We need a cover that carries a 2 litre air receiver inside a robot stand, 600 a year.

Two side rails, 75 mm wide, run front to back with their inner faces 350 mm apart. Their tops are your datum. Each has two M5 threads, 203 mm from the stand's centreline and 200 mm apart. Corner posts leave 350 mm between them along the rails. Upper rails start 330 mm above the datum, and the cover must go in from the side, with the receiver already in it.

The receiver hangs by a flat strap with two M5 holes 266 mm apart, across the stand, midway between the front and rear rail threads but 20 mm further forward. It weighs 1.5 kg, is 110 mm in diameter, and its axis lies 61 mm under the strap's seat. Its hoses leave to the rear. A front panel hides everything up to 245 mm above the datum; fill that height. The panel's back lies 162 mm forward of the middle between the front and rear rail threads, so stay behind that.

One folded sheet can be bracket and cover at once. It is a hat section: a top, two sides, and a 25 mm flange outward along the foot of each side, which rests on the rail. All four bends are parallel, so it is laser cut and bent on an ordinary brake.

The sides stand 376 mm apart outside, just over the rails' inner edges, so the weight goes almost straight down. The receiver's screws are 133 mm from the middle, near the sides, and 1.5 kg there hardly bends 2 mm sheet. 5052 takes these bends without cracking, and is powder coated.

The top is 245 mm high, level with the panel. The cover is 280 mm deep, so it passes between the posts and under the upper rails from the side. I leave it open below and behind for the hoses. The flange holes are 6 mm for M5, which takes up the welded frame's errors.

The model, in build123d:

```python
"""Receiver cover. It bridges the lower side rails, carries the air receiver, and is open below, behind and in front, where the panel closes it.
Z counts from the floor, so the rails' tops lie at 183. The front is toward -Y, and Y = 0 is midway between the front and rear rail threads."""

from dataclasses import dataclass
from build123d import *

CLEARANCE = {2: 2.4, 3: 3.4, 4: 4.5, 5: 5.5, 6: 6.6, 8: 9, 10: 11, 16: 18}
DOWN = (0, 0, -1)
STAND_TUBE = 75
STAND_LOW = 108
PANEL_TOP = 428
SHEET_T = 2
COVER_WIDTH, COVER_Y, COVER_FLANGE, COVER_SCREWS, COVER_HOLE = 376, (-160, 120), 25, (203, 100), 6
COVER_FOOT, COVER_MIDDLE = STAND_LOW + STAND_TUBE, sum(COVER_Y) / 2
RECEIVER_SCREWS = (-133, 133)


def corners(x, y):
    return [(i * x, j * y) for i, j in ((-1, -1), (1, -1), (1, 1), (-1, 1))]


@dataclass(frozen=True)
class Bore:
    """A drilled hole, which may be tapped, countersunk or reamed."""

    at: tuple
    along: tuple
    d: float
    depth: float
    thread: float = 0
    pitch: float = 0
    thread_depth: float = 0
    sink: float = 0
    reamed: bool = False

    def placed(self, place):
        at = (place * Pos(self.at)).position
        return Bore(**{**vars(self), "at": tuple(at), "along": tuple((place * Pos(self.at) * Pos(self.along)).position - at)})


def drilled(bores):
    """What the holes take away."""
    out = []
    for b in bores:
        plane = Plane(b.at, z_dir=b.along)
        mouth = [(b.sink / 2, 0), (b.d / 2, (b.sink - b.d) / 2)] if b.sink else [(b.d / 2, 0)]
        if b.thread:
            mouth = [(b.thread / 2, 0), (b.thread / 2, b.thread_depth), (b.d / 2, b.thread_depth)]
        out.append(plane * turned([(0, 0), *mouth, (b.d / 2, b.depth), (0, b.depth + 0.18 * b.d)]))
    return out


def half_section(points):
    """A face in the XZ plane from (radius, z) corners."""
    return Face(Wire.make_polygon([(r, 0, z) for r, z in points]))


def turned(points):
    return Solid.revolve(half_section(points), 360, Axis.Z)


def through(points, d, thickness):
    return [Bore((x, y, thickness), DOWN, d, thickness + 0.5) for x, y, *_ in points]


COVER_POINTS, RECEIVER_POINTS = corners(*COVER_SCREWS), [(x, COVER_MIDDLE) for x in RECEIVER_SCREWS]


def folded(path):
    """The section of a sheet whose middle follows these corners, bent on a radius of its thickness."""
    with BuildSketch() as section:
        with BuildLine():
            middle = FilletPolyline(*path, radius=1.5 * SHEET_T)
        trace(middle, SHEET_T)
    return section.sketch


x, low = (COVER_WIDTH - SHEET_T) / 2, COVER_FOOT + SHEET_T / 2
side = [(COVER_WIDTH / 2 + COVER_FLANGE, low), (x, low), (x, PANEL_TOP - SHEET_T / 2)]
with BuildPart() as cover:
    with BuildSketch(Plane.XZ.offset(-COVER_Y[1])):
        add(folded([*side, *((-x, z) for x, z in reversed(side))]))
    extrude(amount=COVER_Y[1] - COVER_Y[0])
    add(drilled(through(COVER_POINTS, COVER_HOLE, COVER_FOOT + SHEET_T) + through(RECEIVER_POINTS, CLEARANCE[5], PANEL_TOP)), mode=Mode.SUBTRACT)

result = cover.part
```
